A quadcopter's battery rides on this plate, which also closes the equipment bay. Take the point midway between the four pivot heads as datum, nose towards -y, in mm.
- It rests on eight M3 standoffs, 5.5 in diameter: (±15.25, ±40.5), (±13, -96), (±11, 92.5).
- Two camera plates have tabs 2.5 x 6 in section at (±11.25, -89), rising 2.5 above the standoffs.
- A 26 x 66 pad is glued on, centred on the datum. A 9 N battery is strapped over it.
- The camera's tilt axis is at y -87, 17.5 below the plate, and it looks up by as much as 50°.
- A key must reach 14 mm pivot heads at (±34.5, ±44) from above.
- Propellers of 203 diameter turn about (±127.4, ±130.6).
- We need 1,000 a year, for outdoor use, and can't cut carbon fibre.
- The frame's plates are sized for carbon-fibre sheet of 50 GPa and 500 MPa, with its main fibres along each piece, and may fly in no other.

At 2.5 mm thick the plate ends flush with the camera tabs. It is carbon-fibre sheet of 50 GPa and 500 MPa, main fibres along y. We can't cut that, so all 1,000 a year are bought ready cut to this model, chamfers included. Phenolic laminate is light and we can cut it, but the plate must not fly in that: at roughly 7 GPa and 100 MPa, the laminate has a seventh of the stiffness and a fifth of the strength that the frame is sized for.

The plate is narrow, 39.6 mm at its widest. That leaves 7.7 mm beside each pivot head for the key, and keeps the plate well clear of the propellers. Over the middle 56 mm it narrows to 34.8 mm, and the shoulders at each end keep a battery strap from creeping along.

All eight standoff holes are 3.4 mm. The camera slots are 2.6 x 6.05 mm with relieved corners, so the tabs drop in square.

A notch in the nose, 14 mm wide at its root, opens the view. At 50° the camera's axis would only just pass a full-length nose, and the upper half of the picture would be blocked.

Paired windows save weight and leave a 6.6 mm rib down the centre. Edges are chamfered 0.3 mm.

The model, in FreeCAD:

```python
"""Top plate."""

import math

import FreeCAD as App
import Part
from FreeCAD import Vector

TOP_T = 2.5  # carbon-fibre sheet of 50 GPa and 500 MPa, main fibres along y, bought ready cut
INNER_POST = (15.25, 40.5)
NOSE_POST = (13, -96)  # the posts stand outside the width of the camera bay
TAIL_POST = (11, 92.5)
CORNERS = {"front right": (1, -1), "front left": (-1, -1), "rear left": (-1, 1), "rear right": (1, 1)}
LEAD_IN = 0.3  # chamfer on both faces, round the outline, the windows and the camera slots
M3_CLEAR = 3.4
WINDOW_R = 1.5
CAMERA_GAP = 20
CAMERA_T = 2.5
CAMERA_Y = -89  # middle of the tabs
TAB_L = 6
TAB_PLAY = (0.1, 0.05)  # across the sheet, and along the tab
RELIEF_D = 1.4  # dog-bone corners of the slots
CAMERA_X = (CAMERA_GAP + CAMERA_T) / 2
TOP_HALF = [(7, -89, 2), (9.3, -100.2, 3), (16.5, -100.2, 3.5), (16.5, -54.5, 2), (19.8, -51.5, 2), (19.8, -30.5, 2), (17.4, -28, 2),
            (17.4, 28, 2), (19.8, 30.5, 2), (19.8, 47, 2), (16.2, 51, 2), (16.2, 69.5, 2), (19.3, 73.5, 3), (14.8, 96.6, 3),
            (7.2, 96.6, 2.5), (6, 87, 2)]
TOP_WINDOWS = [[(3.3, -85), (10.2, -77.5), (10.2, -63.5), (3.3, -71)],
               [(3.3, -63.5), (11.2, -55.5), (11.2, -48), (3.3, -43)],
               [(3.3, 52), (11, 45), (11, 67), (3.3, 58)],
               [(3.3, 67.5), (11, 73.5), (9.5, 84.3), (3.3, 84.3)],
               [(3.3, -7), (10.5, -11), (10.5, 11), (3.3, 7)],
               [(3.3, -31.5), (10.5, -35.5), (10.5, -17), (3.3, -13)],  # the outer corners reach past the pad
               [(3.3, 13), (10.5, 17), (10.5, 35.5), (3.3, 31.5)]]  # likewise


def pair(place):
    return [place, (-place[0], place[1])]


def four(place):
    return [(sx * place[0], sy * place[1]) for sx, sy in CORNERS.values()]


def across_x(corners):
    """The same corners on the other side of x = 0, in the order that carries an outline on."""
    return [(-x, y, r) for x, y, r in reversed(corners)]


POSTS = [*four(INNER_POST), *pair(NOSE_POST), *pair(TAIL_POST)]


def arcs_face(arcs):
    """A face bounded by arcs (start, middle, end) with straight lines between them."""
    edges = []
    for i, (start, middle, end) in enumerate(arcs):
        edges.append(Part.LineSegment(arcs[i - 1][2], start).toShape())
        edges.append(Part.Arc(start, middle, end).toShape())
    return Part.Face(Part.Wire(edges))


def outline(corners):
    """A face through corners (x, y, radius)."""
    points = [Vector(x, y, 0) for x, y, _ in corners]
    arcs = []
    for i, (_, _, radius) in enumerate(corners):
        corner = points[i]
        back = (points[i - 1] - corner).normalize()
        ahead = (points[(i + 1) % len(points)] - corner).normalize()
        half = back.getAngle(ahead) / 2
        inward = (back + ahead).normalize()
        reach = radius / math.tan(half)
        arcs.append((corner + back * reach,
                     corner + inward * (radius / math.sin(half) - radius),
                     corner + ahead * reach))
    return arcs_face(arcs)


def windows(table):
    """Each window of the table, right and left."""
    right = [[(x, y, WINDOW_R) for x, y in window] for window in table]
    return [outline(side) for corners in right for side in (corners, across_x(corners))]


def camera_slots():
    """The two slots for the camera plates' tabs, with relieved corners."""
    wide, long = CAMERA_T + TAB_PLAY[0], TAB_L + TAB_PLAY[1]
    radius = RELIEF_D / 2
    inset = RELIEF_D * 0.3  # from the slot's sides to the centre of a relief
    cx, cy = wide / 2 - inset, long / 2 - inset
    chord = math.sqrt(radius**2 - inset**2)
    bulge = radius * math.sqrt(0.5)
    relief = [(wide / 2, cy - chord), (cx + bulge, cy + bulge), (cx - chord, long / 2)]
    slots = []
    for x, y in pair((CAMERA_X, CAMERA_Y)):
        arcs = []
        for sx, sy in [(1, 1), (-1, 1), (-1, -1), (1, -1)]:
            arc = [Vector(x + sx * px, y + sy * py, 0) for px, py in relief]
            arcs.append(arc if sx == sy else arc[::-1])
        slots.append(arcs_face(arcs))
    return slots


up = Vector(0, 0, TOP_T)
plate = outline([*TOP_HALF, *across_x(TOP_HALF)]).extrude(up)
plate = plate.cut([face.extrude(up) for face in [*windows(TOP_WINDOWS), *camera_slots()]])
plate = plate.removeSplitter().Solids[0]
plate = plate.makeChamfer(LEAD_IN, [e for e in plate.Edges if e.BoundBox.ZLength < TOP_T / 2])
plate = plate.cut([Part.makeCylinder(M3_CLEAR / 2, TOP_T + 2, Vector(x, y, -1)) for x, y in POSTS])

result = plate
Part.show(result)
```
